- Upper body of a small drawing robot; it carries the units listed here. Datum: table z 0, axle middle x, y 0, nose toward −y. Tail at y 122.5.
- Two stepper motors: faces at x ±47.5, shafts at z 45, four M3 on a 31 mm square, 22 mm pilots. Wheel hubs start at x ±54.
- Upright 2.9 mm screws, with 6 mm locating sockets except on the board: floor pan, z 54, (±34, −38), (±41, 33), (±41, 110); circuit board, z 56.6, (±30.5, 58.6), (±30.5, 114.5); pen frame, z 53.5, (±18.6, −37), (0, 38.5); nose panel, z 45.5, (±21, −49.5).
- Nose panel: 56 mm wide at z 47, 64.6 at z 22.7.
- A 10 mm marker rocks through the roof at y −32; 4 mm light guide at y 80.
- Tail sockets near z 53: x −19.5, −7, 7; switch at 20.5.
- Three brick-pin holes a flank: 4.8 mm, pitch 8, middle y 96, z 60.3.
- 100 N on the roof, or 50 N along the marker into the pen frame; three mould slides at most; 20,000 a year.

The shell fixes motors and pen frame to each other, so both mount on this one moulding. PC-ABS gives a tough roof for the 100 N hand load. Walls are 2 mm with 1° of draft.

The mould opens upward. Two slides form the motor and brick-pin holes in the flanks, and the third forms the tail windows and louvres. The nose opening widens downward, so it needs no slide.

Each motor stands on four upright pads, relieved between them, which bring its face to x 47.5 despite the drafted wall. Flat spots outside leave 2 mm under the screw heads.

All upright screws enter 5.8 mm bosses that hang from the roof. Round each boss the roof is thinned by 0.5 mm against sink marks. A shallow groove round each flank follows the slide's edge and hides its witness line. The marker's opening is about 16 by 18 mm, longer fore and aft because the marker rocks that way.

The model, in build123d:

```python
"""Shell."""

import functools
import math
from build123d import *

DRAFT = 1
WALL = 2
THIN = 1.8  # wall of the smaller mouldings
RIB = 1.2
GAP = 0.2  # between mouldings
PLAY = 0.3  # across a moulded sliding fit
TYRE_R = 45
AXLE_Z = TYRE_R
HEM_Z, HALF_W, TAIL_Y, EDGE_R = 22.5, 50.5, 122.5, 7
WAIST_Y, WAIST_R, NOSE_TAPER = -24, 60, 15
BONNET_SLOPE, BOOT_SLOPE = 18.5, 21
ROOF = [(-16, 73, 40), (45, 79, 400), (98, 79, 30)]  # y, z and blend radius of each bend
SNOUT_Y = -55
SNOUT = [(-57.5, 41.5, 40.8, 59.1, 7.1), (-60, 40.8, 40, 58.1, 7), (-62.5, 39.8, 38.5, 56.4, 6.6),  # y, half widths at hem and top, height, corner radius
         (-65, 38.4, 36, 54, 5.6), (-67.5, 36.7, 33.3, 51.7, 4.6), (-70.5, 34.6, 30, 49, 3.6)]
NOSE_Y, NOSE_EDGE_R = SNOUT[-1][0], 1.5
SWEEP = [(50, HEM_Z, 8), (70, 33.5, 30), (120, 46, 6)]  # the hem rises over the floor pan: y, z, blend radius
LINE_W, LINE_DEEP, AIM_LINE_END = 0.5, 0.15, 70
FLANK_LINE = [(-59, 10), (-59, 52.3), (-18, 66.3), (45, 72.3), (98, 72.3), (113, 66.5), (113, 10)]  # seam of the side slides
FLANK_LINE_R = 2
PEN_HOLE_Y, PEN_HOLE, PEN_HOLE_DRAFT = -32, (15.5, 18), 2
BRICK_Y, BRICK_Z, BRICK_X, BRICKS = 96, 60.3, 54.5, 3
BRICK_PITCH, BRICK_BORE, BRICK_CBORE, BRICK_CBORE_DEEP, BRICK_BAR = 8, 4.8, 6.2, 0.8, 7.6  # LEGO Technic pin holes
PAD_W, PAD_H, PAD_RELIEF, SPOT_X, SPOT_D = 7, 5.6, 0.23, 49.5, 6.4  # motor seats and screw faces
BOSS_D, PILOT_D, CLEAR_D = 5.8, 2.3, 3.2  # for 2.9 thread-forming screws
MOAT_D, MOAT_DEEP = 8.4, 0.5  # thins the roof round each boss against sink
CASE_SCREWS = [(side * x, y) for x, y in ((34, -38), (41, 33), (41, 110)) for side in (-1, 1)]
CASE_JOINT_Z = 54
COMBS, COMB_Z, COMB_W, COMB_DEEP = [(-22, -23.5), (-22, 25), (22, 25)], 46, 5, 8  # wire holders
COMB_MOUTH, COMB_SLOT, COMB_END = 2, 1.1, 0.94  # each slot only narrows, and wedges the wires by their insulation
LOUVRES, LOUVRE_PITCH, LOUVRE, LOUVRE_Z = 17, 4, (2, 5.5), 62  # warm air leaves high in the tail
GUARD, GUARD_PITCH, GUARD_Y = (12, 1.4), 10.8, 125  # two rails that stand further out than the power knob
LAMP_Y = 80
PIPE_D = 4
COLLAR_Z = 73
PANEL_FACE_Y = -64.7
PANEL_BACK_Y = PANEL_FACE_Y + THIN
PANEL_EDGE = [(28, 16.5), (32.3, 22.7), (28, 47)]  # x, z of its corners
PANEL_CORNER_R = 1.8
EAR_X = 21
EAR_Y = -49.5
EAR_Z = 43.5
PCB_T = 1.6
SEAT_T = 2
MOTOR_X = 47.5
MOTOR_P = 31
MOTOR_PILOT = 22
TOE_Z = 36.5
TOE_H = 5
SPRING_L = 10
GUIDE_Z = TOE_Z + TOE_H + SPRING_L  # under the pen frame's deck
FEET = [(x, y, GUIDE_Z + SEAT_T) for x, y in ((-18.6, -37), (18.6, -37), (0, 38.5))]
BOARD_Z = 55
BOARD_SCREWS = [(side * 30.5, y) for y in (58.6, 114.5) for side in (-1, 1)]
PH_H = 4.8
PORT_X = (-19.5, -7)
USB_X = 7
SWITCH_X = 20.5
USB_SIZE = (8.94, 7.35, 3.26)
USB_WINDOW = (13, 7)
PORT_WINDOW, SWITCH_WINDOW = (10.7, 6.2), (7.6, 4.8)
SWITCH_SIZE = (8.6, 4.5, 4.4)
LOW = (Align.CENTER, Align.CENTER, Align.MIN)


def tan(degrees):
    return math.tan(math.radians(degrees))


def row(count, pitch):
    return [(k - (count - 1) / 2) * pitch for k in range(count)]


def roof_z(y):
    """Height of the roof's straight runs at y."""
    (y0, z0, _), (y1, z1, _), (y2, z2, _) = ROOF
    return min(z0 + (y - y0) * tan(BONNET_SLOPE), z0 + (y - y0) * (z1 - z0) / (y1 - y0), z1, z2 - (y - y2) * tan(BOOT_SLOPE))


def turned(outline):
    """A solid of revolution about z through (radius, z) points."""
    with BuildPart(mode=Mode.PRIVATE) as body:
        with BuildSketch(Plane.XZ):
            Polygon(*outline, align=None)
        revolve(axis=Axis.Z)
    return body.part


def block(width, length, z0, z1, radius=0.0, draft=DRAFT):
    """A drafted block that is width x length at z0 and narrows toward z1."""
    with BuildPart(mode=Mode.PRIVATE) as body:
        for z in (z0, z1):
            less = abs(z - z0) * tan(draft)
            with BuildSketch(Plane.XY.offset(z)):
                if radius:
                    RectangleRounded(width - 2 * less, length - 2 * less, radius - less)
                else:
                    Rectangle(width - 2 * less, length - 2 * less)
        loft(ruled=True)
    return body.part


def post(diameter, z0, z1, draft=DRAFT):
    """A round boss or pin of that diameter at z0, which widens toward z1."""
    return turned([(0, z0), (diameter / 2, z0), (diameter / 2 + abs(z1 - z0) * tan(draft), z1), (0, z1)])


def pilot_hole(diameter, z0, z1):
    """A cored hole for a thread-forming screw that enters at z0, with its lead-in."""
    lead = math.copysign(0.4, z1 - z0)
    return turned([(0, z0), (diameter / 2 + 0.3, z0), (diameter / 2, z0 + lead), (diameter / 2 - abs(z1 - z0) * tan(0.55), z1), (0, z1)])


def plan(inset, z):
    """The body's outline from above at height z."""
    w = HALF_W - (z - HEM_Z) * tan(DRAFT)
    tail, nose = TAIL_Y + w - HALF_W, w - (WAIST_Y + 80) * tan(NOSE_TAPER)
    with BuildSketch(mode=Mode.PRIVATE) as outline:
        Polygon((nose, -80), (w, WAIST_Y), (w, tail), (-w, tail), (-w, WAIST_Y), (-nose, -80), align=None)
        fillet(outline.vertices().filter_by_position(Axis.Y, WAIST_Y - 1, WAIST_Y + 1), WAIST_R)
        if inset:
            offset(amount=-inset)
    return outline.sketch


@functools.cache
def hull(inset):
    """The solid body, that far inside the shell's skin."""
    foot, low = HEM_Z - 10, HEM_Z - 5 - inset
    with BuildPart(mode=Mode.PRIVATE) as body:
        with BuildSketch(Plane.XY.offset(foot)):
            add(plan(inset, foot))
        extrude(amount=75, taper=DRAFT)
        with BuildSketch(Plane.YZ) as side:
            Polygon((-90, 0), (135, 0), (135, roof_z(135)), *[bend[:2] for bend in ROOF[::-1]], (-90, roof_z(-90)), align=None)
            for y, _, radius in ROOF:
                fillet(side.vertices().filter_by_position(Axis.X, y - 0.1, y + 0.1), radius)
            if inset:
                offset(amount=-inset)
        extrude(amount=60, both=True, mode=Mode.INTERSECT)
        at_tail = lambda edge: edge.center().Y > TAIL_Y - EDGE_R
        eaves = [e for e in body.edges() if e.bounding_box().min.Z > 40 and e.center().Y > NOSE_Y - 5 and (abs(e.center().X) > 1 or at_tail(e))]
        corners = [e for e in body.edges() if at_tail(e) and e.bounding_box().size.Z > 20]
        fillet(eaves + corners, EDGE_R - inset)
        split(bisect_by=Plane.XY.offset(low))
        split(bisect_by=Plane.XZ.offset(-SNOUT_Y), keep=Keep.BOTTOM)
        sections = [body.faces().sort_by(Axis.Y)[0]]
        for y, hem, top, height, radius in SNOUT:
            wall = inset * min(1 + (SNOUT_Y - y) / 25, 1.35)  # thicker where the skin slants
            bottom = hem + (hem - top) * (HEM_Z - low) / (height - HEM_Z)
            with BuildSketch(Plane.XZ.offset(-y), mode=Mode.PRIVATE) as section:
                Polygon((wall - bottom, low), (bottom - wall, low), (top - wall, height - wall), (wall - top, height - wall), align=None)
                fillet(section.vertices().group_by(Axis.Y)[-1], radius - inset)
            sections.append(section.sketch.face())
        loft(sections)
    return body.part


def under_hem(drop=0.0):
    """All that lies below the shell's lower edge."""
    with BuildPart(mode=Mode.PRIVATE) as body:
        with BuildSketch(Plane.YZ) as side:
            Polygon((-150, -50), (200, -50), (200, SWEEP[-1][1] - drop), *[(y, z - drop) for y, z, _ in SWEEP[::-1]], (-150, HEM_Z - drop), align=None)
            for y, _, radius in SWEEP:
                fillet(side.vertices().filter_by_position(Axis.X, y - 0.1, y + 0.1), radius)
        extrude(amount=120, both=True)
    return body.part


def panel_outline(grow):
    with BuildSketch(mode=Mode.PRIVATE) as outline:
        Polygon(*PANEL_EDGE, *[(-x, z) for x, z in PANEL_EDGE[::-1]], align=None)
        if grow:
            offset(amount=grow, kind=Kind.INTERSECTION)
        fillet(outline.vertices(), max(PANEL_CORNER_R + grow, 0.8))
    return outline.sketch


def flank(side, x):
    """The plane at x on that side, facing out; its sketch's y is up."""
    return Plane((side * x, 0, 0), x_dir=(0, side, 0), z_dir=(side, 0, 0))


def flank_outline(grow):
    """What a side slide forms of the flank, on the YZ plane."""
    with BuildSketch(mode=Mode.PRIVATE) as outline:
        Polygon(*FLANK_LINE[::-1], align=None)
        fillet(outline.vertices(), FLANK_LINE_R)
        if grow:
            offset(amount=grow)
    return outline.sketch


def flank_holes(side):
    """Pilot bore and screw holes of a motor (NEMA 17), and the brick-pin holes, as the side slide's pins."""
    with BuildPart(mode=Mode.PRIVATE) as pins:
        with BuildSketch(flank(side, MOTOR_X)):
            with Locations((0, AXLE_Z)):
                Circle((MOTOR_PILOT + GAP) / 2)
                with GridLocations(MOTOR_P, MOTOR_P, 2, 2):
                    Circle(CLEAR_D / 2 + 0.1)
            with Locations(*[(side * (BRICK_Y + y), BRICK_Z) for y in row(BRICKS, BRICK_PITCH)]):
                Circle(BRICK_BORE / 2)
        extrude(amount=10)
    return pins.part


def tail_windows():
    """Openings for two expansion ports, USB-C, the power switch and the warm air, as the tail slide's pins"""
    windows = [*[(x, PH_H, PORT_WINDOW) for x in PORT_X], (USB_X, USB_SIZE[2], USB_WINDOW), (SWITCH_X, SWITCH_SIZE[2], SWITCH_WINDOW)]
    with BuildPart(mode=Mode.PRIVATE) as pins:
        for x, height, size in windows:
            with Locations(Location((x, TAIL_Y - 3, BOARD_Z - height / 2), (-90, 0, 0))):
                add(block(*size, 0, 6, 1, -DRAFT))
        with Locations(*[Location((x, TAIL_Y - 3.5, LOUVRE_Z), (-90, 0, 0)) for x in row(LOUVRES, LOUVRE_PITCH)]):
            add(block(*LOUVRE, 0, 6.5, 0.8, -DRAFT))
    return pins.part


def pen_hole():
    """The opening in which the marker rocks."""
    with BuildPart(mode=Mode.PRIVATE) as hole:
        with BuildSketch(Plane.XY.offset(roof_z(PEN_HOLE_Y) - 6)):
            with Locations((0, PEN_HOLE_Y)):
                SlotOverall(*PEN_HOLE[::-1], rotation=90)
        extrude(amount=12, taper=-PEN_HOLE_DRAFT)
    return hole.part


SHELL_BOSSES = [*[(x, y, CASE_JOINT_Z) for x, y in CASE_SCREWS], *[(x, y, BOARD_Z + PCB_T) for x, y in BOARD_SCREWS], *FEET,
                *[(side * EAR_X, EAR_Y, EAR_Z + SEAT_T) for side in (-1, 1)]]

with BuildPart() as inner:  # bosses, motor seats, wire holders and the light pipe's collar
    for x, y, z in SHELL_BOSSES:
        with Locations((x, y)):
            add(post(BOSS_D, z, roof_z(y) + 1, 0.6))
    for x, y in COMBS:
        with Locations((x, y)):
            add(block(COMB_W, RIB, COMB_Z, roof_z(y) + 1, draft=-0.6))
        with BuildSketch(Plane((x, y, COMB_Z), x_dir=(1, 0, 0), z_dir=(0, -1, 0))):
            half = [(COMB_MOUTH / 2, 0), (COMB_SLOT / 2, 1.2), (COMB_END / 2, COMB_DEEP)]
            Polygon(*half, *[(-across, up) for across, up in half[::-1]], align=None)
        extrude(amount=RIB, both=True, mode=Mode.SUBTRACT)
    with Locations((0, LAMP_Y)):
        add(post(PIPE_D + 3, COLLAR_Z, roof_z(LAMP_Y)))
    low, high = (AXLE_Z + z for z in row(2, MOTOR_P))
    seats = [(0, low - PAD_H / 2), (0, low + PAD_H / 2), (PAD_RELIEF, low + PAD_H / 2 + 1), (0, high - PAD_H / 2), (0, high + PAD_H / 2)]
    for turn in (0, 180):  # each motor stands on four upright seats, relieved between
        for y in row(2, MOTOR_P):
            with BuildPart(mode=Mode.PRIVATE) as pad:
                with BuildSketch(Plane.XZ):
                    Polygon(*seats, (PAD_RELIEF - 0.05, high + PAD_H / 2 + 1), (0.05, high + 15), (WALL + 1, high + 15), (WALL + 1, low - PAD_H / 2), align=None)
                extrude(amount=PAD_W, both=True)
                add(block(10, PAD_W, low - PAD_H, high + 15, draft=-DRAFT), mode=Mode.INTERSECT)
            with Locations(Rot(0, 0, turn) * Pos(MOTOR_X, y)):
                add(pad.part)
    add(hull(WALL / 2), mode=Mode.INTERSECT)
with BuildPart() as moats:
    for x, y, z in SHELL_BOSSES:
        with Locations((x, y)):
            add(post(MOAT_D, roof_z(y) + 1, z))
    add(hull(WALL - MOAT_DEEP), mode=Mode.INTERSECT)
with BuildPart() as lines:  # aiming line on the roof, and the seam round each flank
    with Locations((0, (NOSE_Y + 0.6 + AIM_LINE_END) / 2, PANEL_EDGE[-1][1] + 1.5)):
        Box(LINE_W, AIM_LINE_END - NOSE_Y - 0.6, 40, align=LOW)
    with BuildSketch(Plane.YZ):
        add(flank_outline(0))
        add(flank_outline(-LINE_W), mode=Mode.SUBTRACT)
    extrude(amount=HALF_W + 5, both=True)
    add(hull(LINE_DEEP), mode=Mode.SUBTRACT)
with BuildPart() as shell:
    add(hull(0))
    fillet(shell.faces().sort_by(Axis.Y)[0].edges().filter_by(lambda e: e.center().Z > HEM_Z), NOSE_EDGE_R)
    add(hull(WALL), mode=Mode.SUBTRACT)
    add(moats.part, mode=Mode.SUBTRACT)
    add(under_hem(), mode=Mode.SUBTRACT)
    add(lines.part, mode=Mode.SUBTRACT)
    with BuildSketch(Plane.XZ.offset(-PANEL_BACK_Y)):
        add(panel_outline(PLAY))
        with Locations((0, PANEL_EDGE[1][1] + 0.3)):
            Rectangle(2 * (PANEL_EDGE[1][0] + PLAY), 5, align=(Align.CENTER, Align.MAX))
    extrude(amount=10, mode=Mode.SUBTRACT)
    add(inner.part)
    for side in (-1, 1):
        with BuildSketch(flank(side, HALF_W - 1.5)):
            with Locations((side * BRICK_Y, BRICK_Z)):
                SlotCenterToCenter((BRICKS - 1) * BRICK_PITCH, BRICK_BAR + 0.2)
        extrude(amount=BRICK_X - HALF_W + 1.5, taper=DRAFT)
        with BuildSketch(flank(side, BRICK_X - BRICK_CBORE_DEEP)):
            with Locations(*[(side * (BRICK_Y + y), BRICK_Z) for y in row(BRICKS, BRICK_PITCH)]):
                Circle(BRICK_CBORE / 2)
        extrude(amount=1, mode=Mode.SUBTRACT)
        with BuildSketch(flank(side, SPOT_X)):
            with Locations((0, AXLE_Z)):
                with GridLocations(MOTOR_P, MOTOR_P, 2, 2):
                    Circle(SPOT_D / 2)
        extrude(amount=2, mode=Mode.SUBTRACT)
        add(flank_holes(side), mode=Mode.SUBTRACT)
    with BuildPart(mode=Mode.PRIVATE) as rail:
        add(block(*GUARD, 0, GUARD_Y - TAIL_Y + 1, 0.6))
        fillet(rail.faces().sort_by(Axis.Z)[-1].edges(), 0.4)
    with Locations(*[Location((SWITCH_X, TAIL_Y - 1, BOARD_Z - SWITCH_SIZE[2] / 2 + z), (-90, 0, 0)) for z in row(2, GUARD_PITCH)]):
        add(rail.part)
    add(tail_windows(), mode=Mode.SUBTRACT)
    add(pen_hole(), mode=Mode.SUBTRACT)
    add([Pos(x, y) * pilot_hole(PILOT_D, z, roof_z(y) - 0.85 * WALL) for x, y, z in SHELL_BOSSES], mode=Mode.SUBTRACT)
    with Locations((0, LAMP_Y)):
        add(turned([(0, COLLAR_Z), (PIPE_D / 2 + 0.3, COLLAR_Z), (PIPE_D / 2, COLLAR_Z + 0.3), (PIPE_D / 2, 85), (0, 85)]), mode=Mode.SUBTRACT)

result = shell.part
```
